- Job: holder and handle of a pocket feeler gauge. It covers the closed blades and passes the pivot's clamp to them.
- Datum: pivot axis, x toward the blade tips.
- Blades: a stack 0.54 mm thick and 11.5 mm wide, from x = -6 to 64 mm. They swing out sideways, and a thumb must be able to start them.
- Pivot screw, from the rear: head 8 mm across and 1.2 mm high; square neck 4.2 mm, corners R0.5, 0.8 mm high, which must not turn or touch the blades; then a 4 mm round shank.
- Nut on the front: 10.5 mm across, needs a flat seat.
- Loads: 500 N clamp; 50 N pinch at mid-length without lasting set.
- The gauge should lie flat on its rear side.
- Room: 90 x 15 mm.
- Damp, oily hands.
- 100,000 a year.

The holder must clamp at one end, stay open at the sides and survive a pinch. One strip of unhardened 420 stainless, blanked in a progressive die and folded over a mandrel, does this.

The strip is 0.91 mm thick, more than the 0.8 mm neck. A 50 N pinch on the 62.5 mm span gives 50 x 62.5/8 = 390 N mm, or 236 MPa on a 12 mm wide leg. The nut's draw adds about 60, against a 345 MPa yield.

The legs lie flat to x = 7 mm, beyond the nut, then each splays by 1.1 degrees to a fold of 1.47 mm inside radius, level with the screw head.

The rear hole is 4.35 mm square for the neck. The front one, 4.6 mm round, absorbs the fold's tolerance. A notch 4.5 mm deep in both legs, centred at x = 16.5 mm, lets the thumb reach the blades' edges near the pivot, where a short push turns them far.

The part in FreeCAD (millimetres):

```python
"""Sheath, drawn as the tight nut holds it. It is folded a little open: with the nut off, the legs stand 1.3 mm apart at the pivot."""

from math import cos, radians, sin, sqrt
import FreeCAD as App
import Part
from FreeCAD import Vector

FAN = {0.09: 141, 0.08: 123.5, 0.07: 109, 0.06: 92.5, 0.05: 76.5, 0.04: 62, 0.03: 42, 0.02: 24.5, 0.10: 12}
STACK = sum(FAN)
TAIL = 6  # pivot to the legs' ends; the blades' roots lie flush with them
END_R, CORNER_R = 9, 0.6  # the ends of blades and legs
STRIP, SHEATH_WIDTH = 0.91, 12
PAD = 7  # nut and screw head hold the legs flat on the stack this far from the pivot
FLEX_R, SPLAY = 5, radians(1.1)  # from there each leg springs outward by so many degrees, in one short arc
LEG = 62.5  # straight from there to the fold
NOTCH_X, NOTCH_R, NOTCH_DEPTH = 16.5, 7, 4.5  # the rear leg has the same notch
SQUARE_HOLE, SQUARE_R = 4.35, 0.5  # in the rear leg
FRONT_HOLE = 4.6  # wide enough for the fold's tolerance
FOLD_R = (STACK / 2 + (FLEX_R + STRIP) * (1 - cos(SPLAY)) + LEG * sin(SPLAY)) / cos(SPLAY)


def upright_edges(shape):
    """The edges that run along z."""
    return [e for e in shape.Edges if abs(e.tangentAt(e.FirstParameter).z) > 0.999]


def arc_ended_strip(start, end, width):
    """A strip along x whose ends are shallow arcs."""
    y, z = width / 2, -2 * FOLD_R
    sagitta = END_R - sqrt(END_R**2 - y**2)
    a, b = Vector(start + sagitta, y, z), Vector(start + sagitta, -y, z)
    c, d = Vector(end - sagitta, -y, z), Vector(end - sagitta, y, z)
    outline = Part.Wire([
        Part.Arc(a, Vector(start, 0, z), b).toShape(),
        Part.LineSegment(b, c).toShape(),
        Part.Arc(c, Vector(end, 0, z), d).toShape(),
        Part.LineSegment(d, a).toShape(),
    ])
    strip = Part.Face(outline).extrude(Vector(0, 0, 4 * FOLD_R))
    return strip.makeFillet(CORNER_R, upright_edges(strip))


def leg_outline(end):
    """A leg with its thumb notch, from the pivot's end to x = end."""
    notch = Part.makeCylinder(
        NOTCH_R, 6 * FOLD_R, Vector(NOTCH_X, NOTCH_DEPTH - NOTCH_R - SHEATH_WIDTH / 2, -3 * FOLD_R)
    )
    leg = arc_ended_strip(-TAIL, end, SHEATH_WIDTH).cut(notch)
    corners = [e for e in upright_edges(leg) if abs(e.CenterOfMass.x - NOTCH_X) < NOTCH_R]
    return leg.makeFillet(CORNER_R, corners)


def silhouette(r):
    """All that lies within the legs' and the fold's faces, r outward from the inner ones."""
    start, z = -TAIL - STRIP, STACK / 2 + r
    flex_r = FLEX_R + STRIP - r
    xm, zm = PAD + flex_r * sin(SPLAY / 2), z + flex_r * (1 - cos(SPLAY / 2))
    x1, z1 = PAD + flex_r * sin(SPLAY), z + flex_r * (1 - cos(SPLAY))
    x2, z2 = x1 + LEG * cos(SPLAY), z1 + LEG * sin(SPLAY)
    tip = x2 + (FOLD_R + r) * (1 + sin(SPLAY))

    def point(px, pz):
        return Vector(px, -SHEATH_WIDTH, pz)

    outline = Part.Wire([
        Part.LineSegment(point(start, z), point(PAD, z)).toShape(),
        Part.Arc(point(PAD, z), point(xm, zm), point(x1, z1)).toShape(),
        Part.LineSegment(point(x1, z1), point(x2, z2)).toShape(),
        Part.Arc(point(x2, z2), point(tip, 0), point(x2, -z2)).toShape(),
        Part.LineSegment(point(x2, -z2), point(x1, -z1)).toShape(),
        Part.Arc(point(x1, -z1), point(xm, -zm), point(PAD, -z)).toShape(),
        Part.LineSegment(point(PAD, -z), point(start, -z)).toShape(),
        Part.LineSegment(point(start, -z), point(start, z)).toShape(),
    ])
    return Part.Face(outline).extrude(Vector(0, 2 * SHEATH_WIDTH, 0))


front_hole = Part.makeCylinder(FRONT_HOLE / 2, 2 * FOLD_R)
square_hole = Part.makeBox(
    SQUARE_HOLE, SQUARE_HOLE, 2 * FOLD_R, Vector(-SQUARE_HOLE / 2, -SQUARE_HOLE / 2, -2 * FOLD_R)
)
square_hole = square_hole.makeFillet(SQUARE_R, upright_edges(square_hole))

result = (
    silhouette(STRIP)
    .cut(silhouette(0))
    .common(leg_outline(2 * LEG))
    .cut(front_hole)
    .cut(square_hole)
)
Part.show(result)
```
